A 12 kg battery lies across a tracked robot on two steel runners, and a removable strap at each end keeps it from sliding out or lifting. Design the fixed piece that each strap screws to. Take the runners' underside and the battery's middle as datum. The runners' outer edges are 85 mm to each side of the middle, and each has a flat 20 mm wide to join to. The strap lies against the piece's outer face, with two M5 screws 50 mm apart, 11 mm below the runners. Nothing may stand above the runners' underside, because the battery slides over it. Expect 118 N outward from a sideways jolt, outdoors in the wet. We need 40 a year.

A flat bar on edge, welded under both runners, gives the strap a plain face and leaves the battery's path free. I cut it by laser from 3 mm S235, which welds to the steel runners and is painted with them against rust. It is 170 mm long, to reach both runners' outer edges, and 25 mm high, which leaves metal above and below the screws.

The two holes are 6.4 mm, for M5 clinch nuts pressed in from the back. The strap's screws can then be worked from outside with one tool.

Between the runners 130 mm is free. The jolt pulls the bar outward with 59 N at each screw, 40 mm from the nearer runner: 2.4 N m. At the hole 18.6 mm of height is left, with a modulus of 28 mm³, so the stress is about 85 MPa against 235.

CAD program (build123d, mm):

```python
"""Battery stop, drawn flat: x runs along the bar, and y is up. The battery's middle lies at x = -130, and the runners' underside at y = 283."""

from build123d import *

PORTAL = 30
PORTAL_Y = -230
BATTERY = (370, 160, 130)
RUNNER_T = 3
BATTERY_Y, BATTERY_Z = PORTAL_Y + PORTAL / 2 + RUNNER_T + 2 + BATTERY[1] / 2, 286  # the battery's middle and its underside
RUNNER_Y, RUNNER_Z = [BATTERY_Y + s * (BATTERY[1] / 2 + 2 + RUNNER_T) for s in (-1, 1)], BATTERY_Z - RUNNER_T
STOP_H = 25
STOP_T = 3
STRAP_SCREWS = 50
STRAP_SCREW_Z = 272
SIDES = (1, -1)
CLINCH = {4: (5.4, 7.9, 2), 5: (6.4, 8.7, 2), 6: (8.7, 11, 4)}  # self-clinching nuts: hole, body, height


def profile(plane, points):
    """A closed outline; a third number rounds that corner."""
    if sum(a[0] * b[1] - b[0] * a[1] for a, b in zip(points, [*points[1:], points[0]])) < 0:
        points = points[::-1]
    with BuildSketch(plane) as sketch:
        Polygon(*[p[:2] for p in points], align=None)
        for p in points:
            if len(p) > 2 and p[2]:
                fillet(sketch.vertices().sort_by_distance((p[0], p[1], 0))[0], p[2])
    return sketch.sketch


def oblong(plane, w, h, r=0, at=(0, 0)):
    return profile(plane, [(at[0] + a * w / 2, at[1] + b * h / 2, r) for a, b in ((1, 1), (-1, 1), (-1, -1), (1, -1))])


def rounds(plane, d, points=((0, 0),), bore=0):
    with BuildSketch(plane) as sketch:
        with Locations(*points):
            Circle(d / 2)
            if bore:
                Circle(bore / 2, mode=Mode.SUBTRACT)
    return sketch.sketch


def pierce(plane, d, depth, points):
    extrude(rounds(plane, d, points), amount=depth, mode=Mode.SUBTRACT)


def strap_screws():
    return [(BATTERY_Y + s * STRAP_SCREWS / 2, STRAP_SCREW_Z) for s in SIDES]


with BuildPart() as stop:
    extrude(oblong(Plane.XY, RUNNER_Y[1] - RUNNER_Y[0], STOP_H, at=(BATTERY_Y, RUNNER_Z - STOP_H / 2)), amount=STOP_T)
    pierce(Plane.XY, CLINCH[5][0], STOP_T, strap_screws())

result = stop.part
```
